Four side frames, one beside each wheel, join a field robot's central box to its outer legs and pass over the sprung axle. Four are needed a year.

Coordinates are (x from the robot's middle, z from the ground), in mm.
- Box: a 5 mm side plate lies on the outer face; its M5 countersunk screws enter at (106, 90), (106, 128) and (106, 153).
- Leg: M5 at (344, 134) and (344, 158).
- Strut bridge: M5 at (243, 297) and (243, 315). Deck rail: M5 at (243, 335). Cross tie: M5 at (179, 298).
- The computer tray, at z 175 to 178, ends at x 138.
- A 6 mm tie rod crosses at (175, 152) and rises to (163, 165) at full bump.
- The strut, at x 220, lifts the bridge with up to 268 N from its spring. Its bump rubber adds to that over the last 5 mm of the stroke.

Everything bolts to one upright plane, so a flat plate does the job without welding. It is laser-cut from 5 mm 6061-T6. The foot's three holes are tapped in a jig, because the screws come in through the side plate; the others are clearance holes.

The inner limb has to climb between the computer tray and the moving tie rod. I lean it outward, which leaves about 7 mm to the tray and 4 mm to the rod at full bump with the wheels straight. That makes it only 12.5 mm wide at its root.

If this limb carried the spring's push alone, the moment there would be 268 N × 71 mm = 19 N m, and the stress about 145 MPa against a yield of 276. At the front the outer limb is no help, because its leg has no tie to the deck rail, but the spring there gives only 119 N. The 268 N comes at the rear, where the leg is screwed up to the rail, so the outer limb and the rail both take a share and the spring's real figure is lower. The bump rubber's push comes on top: alone, the limb would yield at a strut force of about 510 N. A hard knock at the end of the stroke is still to be tested.

The model, in FreeCAD:

```python
"""Arch, drawn lying flat: x is the brief's x, y is its height z, and the thickness rises from 0 to 5."""

import math
import FreeCAD as App
import Part
from FreeCAD import Vector

CLEAR = {3: 3.4, 4: 4.5, 5: 5.5, 6: 6.6}  # ISO 273
PLATE = 5
FOOT_SCREWS = [(106, 90), (106, 128), (106, 153)]
LEG_X = 344
LEG_SCREWS = [(LEG_X, 134), (LEG_X, 158)]
BRIDGE_X = 243
BRIDGE_SCREW_Z = (297, 315)
TIE_BAR = (179, 298)
RAIL_Z = 335
ARCH = [(96, 78, 2), (140, 78, 4), (150, 150, 30), (181, 240, 60), (191, 311, 20), (232, 311, 20), (235, 277, 20), (298, 172, 20), (300, 120, 4), (354, 120, 2), (354, 170, 2), (316, 170, 6), (252, 277, 20), (251, 344, 2), (236, 344, 2), (236, 322, 3), (171, 322, 4), (168, 245, 60), (143, 168, 6), (96, 168, 2)]


def outline(corners):
    """A face through the corners; a third number rounds that corner."""
    points, runs = [Vector(x, y, 0) for x, y, size in corners], []
    for k, (corner, p) in enumerate(zip(corners, points)):
        size = corner[2]
        a, b = (points[k - 1] - p).normalize(), (points[(k + 1) % len(points)] - p).normalize()
        half = a.getAngle(b) / 2
        back = size / math.tan(half)
        runs.append([p + a * back, p + (a + b).normalize() * (size / math.sin(half) - size), p + b * back])
    edges = []
    for run, following in zip(runs, runs[1:] + runs[:1]):
        edges.append(Part.Arc(*run).toShape())
        edges.append(Part.LineSegment(run[-1], following[0]).toShape())
    return Part.Face(Part.Wire(edges))


def hole(d, depth, spots):
    """Holes that go in at the spots."""
    return [Part.makeCylinder(d / 2, depth, Vector(x, y, 0)) for x, y in spots]


arch = outline(ARCH).extrude(Vector(0, 0, PLATE))
holes = hole(5, PLATE, FOOT_SCREWS)
holes += hole(CLEAR[5], PLATE, LEG_SCREWS + [TIE_BAR] + [(BRIDGE_X, z) for z in (*BRIDGE_SCREW_Z, RAIL_Z)])

result = arch.cut(holes)
Part.show(result)
```
